A knee joint's angle is read by a potentiometer, with two limit switches as back-up. One small part should turn all three. 600 a year.

Heights are from the part's joint-side face. The joint's pin ends in two flats, 13 mm apart and 2.5 mm high, with a recess between them, 8 mm across and 3.2 deep, that clears the shaft's tip. From the other side comes the potentiometer's 6 mm D-shaft, 4.5 mm over its flat, down to height 0. Its nut and neck, 11.5 mm across, reach down to 5 mm, and a plate lies at 8. The shafts may be slightly out of line, and the potentiometer must take no side load.

The switch plungers point at the axis from opposite sides, at height 5.3. They are held in at a radius of 12 mm, let go near 11.3, and stand out to 11.1 when free. They must be pressed in from -5° to 132° of bend, and one must open just beyond each end. No lubricant.

Misaligned shafts call for a coupling that slides both ways, so the cam is also an Oldham disc. A groove 13.05 mm wide and 2.5 deep slides along the pin's flats. At right angles to it, a slot 10 mm long and 4.55 wide slides on the D-shaft. Angle passes through; side load doesn't. A slot of just the shaft's 4.5 mm would have no play, and could bind and load the potentiometer. The 0.05 mm of play costs the reading about 1° either way.

Acetal slides dry on both shafts and on the plungers. At 600 a year it is milled from plate, from two sides, without a mould.

The rim is a 12 mm radius lobe that keeps both switches pressed, so a broken wire reads as a trip. One notch, down to 10.4 mm, serves both: it comes to one plunger past full extension and to the other past full bend. Its ramps are 14° long, and each switch opens 6° down its ramp. The disc is 7.5 mm thick, with a 13 mm recess, 2.8 deep, round the potentiometer's nut.

The part in build123d (millimetres):

```python
"""Sensor cam. Its side toward the knee pin lies on z = 0."""

import math
from build123d import *

Z = Vector(0, 0, 1)
LOW = (Align.CENTER, Align.CENTER, Align.MIN)


def sin(angle):
    return math.sin(math.radians(angle))


def cos(angle):
    return math.cos(math.radians(angle))


KNEE_TRIP = (-5, 132)
KNEE_HEAD_FLATS = 13
POT_SHAFT_D = 6
POT_FLAT = 1.5
CAM_T = 7.5
CAM_GROOVE_DEEP = 2.5
CAM_PLAY = 0.05  # of the groove on the pin's flats, and of the slot on the D-shaft
CAM_RECESS = (13, 2.8)
CAM_SLOT_L = 10
CAM_SLOT_R = 1.5
CAM_R, CAM_BASE_R, CAM_RAMP, CAM_LAG = 12, 10.4, 14, 6  # the lobe holds both switches shut; each opens CAM_LAG degrees down one ramp of the notch
SWITCH_TURNS = (0, 180)  # the switches for extension and flexion, above and below the pin


def outline(points, plane=Plane.XZ):
    """A closed sketch; a third number is the radius of the arc that ends in that point, positive if it bulges to the left."""
    with BuildSketch(plane) as sketch:
        with BuildLine():
            for a, b in zip(points, [*points[1:], points[0]]):
                RadiusArc(a[:2], b[:2], b[2]) if len(b) > 2 else Line(a[:2], b)
        make_face()
    return sketch.sketch


def cam_outline():
    """x runs along the thigh. The one notch comes to the upper switch past full extension, and to the lower one past full flexion."""
    start, end = 90 + SWITCH_TURNS[0] + KNEE_TRIP[0] + CAM_LAG, 90 + SWITCH_TURNS[1] + KNEE_TRIP[1] - CAM_LAG
    run = [(CAM_R, start, 0), (CAM_R, (start + end) / 2, -CAM_R), (CAM_R, end, -CAM_R), (CAM_BASE_R, end + CAM_RAMP, 0), (CAM_BASE_R, start - CAM_RAMP, -CAM_BASE_R)]
    return outline([(r * cos(a), r * sin(a), *([arc] if arc else [])) for r, a, arc in run], Plane.XY)


CAM_SLOT_Y, CAM_SLOT_W = (POT_FLAT - POT_SHAFT_D / 2) / 2, POT_FLAT + POT_SHAFT_D / 2 + CAM_PLAY

with BuildPart() as cam:
    extrude(cam_outline(), CAM_T, dir=Z)
    Box(KNEE_HEAD_FLATS + CAM_PLAY, 2 * CAM_R, CAM_GROOVE_DEEP, align=LOW, mode=Mode.SUBTRACT)
    with Locations((0, 0, CAM_T)):
        Hole(CAM_RECESS[0] / 2, CAM_RECESS[1])
    with BuildSketch(), Locations((0, CAM_SLOT_Y)):
        RectangleRounded(CAM_SLOT_L, CAM_SLOT_W, CAM_SLOT_R)
    extrude(amount=CAM_T, mode=Mode.SUBTRACT)

result = cam.part
```
